This part steadies the lower end of a lift's ball screw, an 8 mm journal in a 688 bearing (8 × 16 × 5 mm), and carries the two rubber stops, 16 mm across, 20 mm high and with M4 studs, on which the carriage lands. With the screw's axis and the carriage's lowest underside as datum, a 10 mm mast plate has its rear face 10 mm in front, the carriage's edge lies 13 to 20 mm behind, the journal runs from 19 to 27 mm below, a sheet shield has its foot's top face 36 mm below and its wall 21.5 mm behind with an inner bend of 2 mm, and fixed arms stand 58 mm to each side. A landing may press with 640 N; the place is dry, and ten are made a year.

Stops 20 mm high leave 16 mm down to the shield's foot, so that is the block's height. I mill it from 6061, 74 mm wide, which just carries both stops at 28 mm from the middle and stays clear of the arms.

Its back ends 19.5 mm behind the axis, 2 mm short of the shield's wall, and so clears the bend. The shield's foot is screwed on from below with two M4.

The bearing only guides the screw sideways. It is pressed into a seat 5 mm deep in the top, over a 13 mm through bore that leaves the journal free to grow downward.

A landing acts about 26 mm behind the mast: 640 × 26 = 16.6 N m. Two M5 screws at mid-height, 8 mm above the lower edge, hold this with about 1040 N each. Two dowels at 29 mm from the middle line the seat up with the screw.

CAD program (OpenSCAD, mm):

```openscad
// Screw foot block. Steadies the screw's lower end in a 688 bearing.
//
// The screw's axis stands at x = 0, y = 185, and the carriage's lowest underside is at z = 150; y runs to the rear and z up.

$fn = 96;

SHEET = 2;
SHEET_R = 2;
PITCH = [[4, 0.7], [5, 0.8]];
DOWEL_D = 5;
DOWEL_DEPTH = 8;
SLIP = DOWEL_D + 0.02;
RING_GRIP = 0.012;  // by which the M7 seat is under the bearing's outer ring; the shoulder below it locates the ring
FORK_Y = 210;
MAST_Y = [165, 175];
FOOT_DOWEL_X = 29;
CARRIAGE_Z = [150, 290];
CARRIAGE_STEP_Y = 205;
SHIELD_Y = (CARRIAGE_STEP_Y + FORK_Y) / 2;
SHIELD_SCREW = [16, 195];
SCREW_Y = 185;
STOP_AT = [28, 196];
STOP_H = 20;
FOOT_Z = [114, CARRIAGE_Z[0] - STOP_H];
FOOT_SCREW_X = 16;
FOOT_BEARING_D = 16;
FOOT_BEARING_W = 5;
FOOT_HALF_W = 37;
FOOT_R = 5;
SIDES = [1, -1];

// Rotations that stand z out of a face
NY = [90, 0, 0];
UP = [0, 0, 0];
DOWN = [180, 0, 0];

eps = 0.01;

z0 = FOOT_Z[0];
z1 = FOOT_Z[1];
mid_z = (z0 + z1) / 2;
rear_y = SHIELD_Y - SHEET / 2 - SHEET_R;

// A hole into a face, with a lead-in chamfer or countersink of that depth.
module hole(d, depth, lead = 0) {
    translate([0, 0, -depth])
        cylinder(d = d, h = depth + eps);
    if (lead > 0)
        translate([0, 0, -lead])
            cylinder(r1 = d / 2, r2 = d / 2 + lead + eps, h = lead + eps);
}

// A blind tapped hole, drilled three pitches deeper than the thread.
module tapped(m, depth) {
    pitch = lookup(m, PITCH);
    hole(m, depth);
    hole(m - pitch, depth + 3 * pitch);
}

// Children at a point and at its mirror image across x = 0, with z out of the face.
module pair(p, out) {
    for (s = SIDES)
        translate([s * p[0], p[1], p[2]])
            rotate(out)
                children();
}

module outline() {
    hull() {
        translate([-FOOT_HALF_W, MAST_Y[1]])
            square([2 * FOOT_HALF_W, rear_y - FOOT_R - MAST_Y[1]]);
        for (s = SIDES)
            translate([s * (FOOT_HALF_W - FOOT_R), rear_y - FOOT_R])
                circle(r = FOOT_R);
    }
}

difference() {
    translate([0, 0, z0])
        linear_extrude(height = z1 - z0)
            outline();

    translate([0, SCREW_Y, z1]) {
        hole(13, z1 - z0 + eps);
        hole(FOOT_BEARING_D - RING_GRIP, FOOT_BEARING_W, lead = 0.4);
    }
    pair([STOP_AT[0], STOP_AT[1], z1], UP) tapped(4, 7.5);
    pair([SHIELD_SCREW[0], SHIELD_SCREW[1], z0], DOWN) tapped(4, 7.5);
    pair([FOOT_SCREW_X, MAST_Y[1], mid_z], NY) tapped(5, 11.5);
    pair([FOOT_DOWEL_X, MAST_Y[1], mid_z], NY) hole(SLIP, DOWEL_DEPTH);
}
```
